A spring-loaded hose retractor lies along a robot's forearm, held near each end by one of these supports.

Positions are from the centre of a vertical pad on the forearm:
- Pad: two M8 threads, 32 mm apart, level with each other.
- Retractor: flat underside 62 mm above the pad's centre. Two M8 threads point down, 42 and 86 mm out from the pad's face.
- A cable clip stands at the same height as the retractor's underside; its M6 screw is 174 mm out.
- Loads on one support: 180 N along the hose, whose middle lies 62 mm above the retractor's underside, and 150 N downward in hard braking.
- Hands and hoses touch it. Dusty hall.

Needed: 200 a year, two for each robot.

An upright pad and a level shelf make an L, so one bend does the job. It is laser-cut from 6 mm S235, bent, drilled in a jig, tumbled to blunt its edges, and powder-coated.

The strip is 60 mm wide, which takes the two pad screws 32 mm apart. The shelf's top lies 62 mm above the pad's centre and reaches 185 mm out, 11 mm past the clip's screw. The retractor is screwed on from beneath through two clear holes. The clip's M6 thread is cut straight into the 6 mm sheet, so no nut is needed.

Downward load is the weak direction: 150 N x 64 mm on a section modulus of 360 mm³ gives 27 MPa. The hose's pull bends the strip across its 60 mm width, where it is ten times as strong: 3 MPa. But it acts 65 mm above the middle of the sheet, so it also twists the strip: 180 N x 65 mm gives 17 MPa of shear. Both loads together make about 42 MPa at the bend, and S235 yields at 235 MPa. The inner bend radius is 7.2 mm.

CAD program (FreeCAD, mm):

```python
"""Retractor bracket, drawn lying on its pad: the origin is the pad's centre, Z leads out from the forearm and -Y is up."""

import math
import FreeCAD as App
import Part
from FreeCAD import Vector

CLEAR = {3: 3.4, 4: 4.5, 5: 5.5, 6: 6.6, 8: 9, 10: 11, 12: 13.5, 16: 17.5, 20: 22, 24: 25}  # ISO 273


def pair(x, y=0):
    return [(x, y), (-x, -y)]


def bore(radius, start, end, at, points):
    return [
        Part.makeCylinder(radius, end - start, Vector(x, y, start)).transformed(at.toMatrix())
        for x, y in points
    ]


CENTRE = [(0, 0)]
ARM_SIDE = 108
BRACKETS, BRACKET_HOLES = [Vector(x, ARM_SIDE, 66) for x in (-170, 205)], pair(16)
CLIP_TAB = 30
RETRACTOR_Y = 172
SHELF = 128
BRACKET_SHEET = 6
BRACKET_WIDTH = 60
RETRACTOR_HOLES = pair(0, 22)
BEND, BRACKET_TOE, BRACKET_REACH, CLIP_Y = 1.2, 20, 185, 252

up = SHELF - BRACKETS[0].z
pad_face = App.Placement(Vector(0, 0, BRACKET_SHEET), App.Rotation())
shelf_face = App.Placement(
    Vector(0, BRACKET_SHEET - up, RETRACTOR_Y - ARM_SIDE),
    App.Rotation(Vector(1, 0, 0), -90),
)
clip_face = App.Placement(Vector(0, 0, CLIP_Y + CLIP_TAB - RETRACTOR_Y), App.Rotation()) * shelf_face

BRACKET_SCREWS = bore(CLEAR[8] / 2, -BRACKET_SHEET - 0.5, 0.5, pad_face, BRACKET_HOLES)
SHELF_SCREWS = bore(CLEAR[8] / 2, -BRACKET_SHEET - 0.5, 0.5, shelf_face, RETRACTOR_HOLES)
CLIP_SCREW = bore(6 / 2, -BRACKET_SHEET - 0.5, 0.5, clip_face, CENTRE)
BRACKET_CUTS = BRACKET_SCREWS + SHELF_SCREWS + CLIP_SCREW


def bent_up(at, width, height, sheet):
    """A flange that rises along Z from an edge on the Y of at, with the sheet lying toward -X; inner radius 1.2 sheets."""
    inner = BEND * sheet
    outer = inner + sheet

    def point(x, z):
        return Vector(x, -width / 2, z)

    def middle(radius):
        reach = radius * math.sqrt(0.5)
        return point(-outer + reach, outer - reach)

    profile = Part.Wire([
        Part.LineSegment(point(-3 * sheet, 0), point(-outer, 0)).toShape(),
        Part.Arc(point(-outer, 0), middle(outer), point(0, outer)).toShape(),
        Part.LineSegment(point(0, outer), point(0, height)).toShape(),
        Part.LineSegment(point(0, height), point(-sheet, height)).toShape(),
        Part.LineSegment(point(-sheet, height), point(-sheet, outer)).toShape(),
        Part.Arc(point(-sheet, outer), middle(inner), point(-outer, sheet)).toShape(),
        Part.LineSegment(point(-outer, sheet), point(-3 * sheet, sheet)).toShape(),
        Part.LineSegment(point(-3 * sheet, sheet), point(-3 * sheet, 0)).toShape(),
    ])
    return Part.Face(profile).extrude(Vector(0, width, 0)).transformed(at.toMatrix())


pad_start = 3 * BRACKET_SHEET - up
bracket = Part.makeBox(
    BRACKET_WIDTH, BRACKET_TOE - pad_start, BRACKET_SHEET,
    Vector(-BRACKET_WIDTH / 2, pad_start, 0),
)
flange_at = App.Placement(Vector(0, -up, 0), App.Rotation(Vector(0, 0, 1), -90))
bracket = bracket.fuse(bent_up(flange_at, BRACKET_WIDTH, BRACKET_REACH, BRACKET_SHEET)).removeSplitter()
for cut in BRACKET_CUTS:
    bracket = bracket.cut(cut)

result = bracket
Part.show(result)
```
